- We need 200 a year of a pipe that leads defrost water from a drain stub, under a cabinet's deck, to a loose bottle near the front.
- Datum: centre of the stub's lower mouth. Its bore is 9.6 mm, upright, and free for 65 mm up.
- The bottle bay's roof has a 44 mm hole, centred 264 mm forward and 100 mm to the right. The roof's top is 230 mm below the datum and the sheet is 2 mm thick.
- Another drain pipe, 9.52 mm across, comes down on that hole's centre.
- The bottle's funnel is 60 mm wide inside, centred under the hole, 20 mm below the roof's top. The bottle slides out forward, so nothing may hang below the roof.
- Two beams cross the route, 32 to 92 mm and 172 to 232 mm forward. They reach 14 mm below the datum.
- Flow up to 0.18 g/s, without pressure. Water and 70% ethanol, in room air.

The pipe has to pass under two beams, keep falling all the way and end over a funnel that moves away with its bottle. I bend it from stainless 304 tube, 9.52 × 0.7 mm, which stands water and ethanol. It is stiff enough to hang from the stub alone: 19.4 mm² × 427 mm × 0.0079 g/mm³ = 65 g. A soft hose would need brackets to keep its slope and its aim.

It enters the stub by 20 mm and is glued in all round with epoxy, as the 0.08 mm of play in the bore would neither hold its aim nor keep the water in. It first drops straight, which takes it below the beams. A straight run then falls at 20° toward the front, so no water stands in it. A second bend turns it upright again. Both bends have a 24 mm radius.

The outlet is 14 mm behind the hole's centre. That leaves 4.5 mm to the other drain pipe and 3.2 mm to the hole's edge, well inside the funnel. It stops 2 mm above the roof, clear of the bottle.

The model, in FreeCAD:

```python
"""Melt pipe. The origin is the centre of its upper end, 20 mm above the datum; Z points up and -Y to the front."""

import FreeCAD as App
import Part
from FreeCAD import Vector
from math import cos, tan

DECK = 700
BAY_H = 182
BAY_Z = 236
LOBE_X = 38
BOTTLE_Y = 58
DRAIN = (-100, BOTTLE_Y)
DOWNPIPE = (-138, 322)
LINE_D = 9.52
PIPE_WALL = 0.7
LINE_R = 24
DRAIN_PIPE = [(*DRAIN, DECK), (*DRAIN, 620), (-LOBE_X, BOTTLE_Y, 540), (-LOBE_X, BOTTLE_Y, BAY_Z + BAY_H + 4)]
MELT_PIPE = [(*DOWNPIPE, DECK - 30), (*DOWNPIPE, 600), *[(-LOBE_X, BOTTLE_Y + 14, z) for z in (500, DRAIN_PIPE[-1][2])]]
path = MELT_PIPE
d = LINE_D
wall = PIPE_WALL
bend = LINE_R

points = [Vector(*p) - Vector(*path[0]) for p in path]

line = []
start = points[0]
for a, b, c in zip(points, points[1:], points[2:]):
    into, out = (b - a).normalize(), (c - b).normalize()
    half = into.getAngle(out) / 2
    lead = bend * tan(half)
    arc_start = b - into * lead
    arc_mid = b + (out - into).normalize() * (bend / cos(half) - bend)
    arc_end = b + out * lead
    line.append(Part.LineSegment(start, arc_start).toShape())
    line.append(Part.Arc(arc_start, arc_mid, arc_end).toShape())
    start = arc_end
line.append(Part.LineSegment(start, points[-1]).toShape())
spine = Part.Wire(line)


def sweep(radius):
    profile = Part.Wire(Part.Circle(points[0], points[1], radius).toShape())
    return spine.makePipeShell([profile], True, False)


result = sweep(d / 2).cut(sweep(d / 2 - wall))
Part.show(result)
```
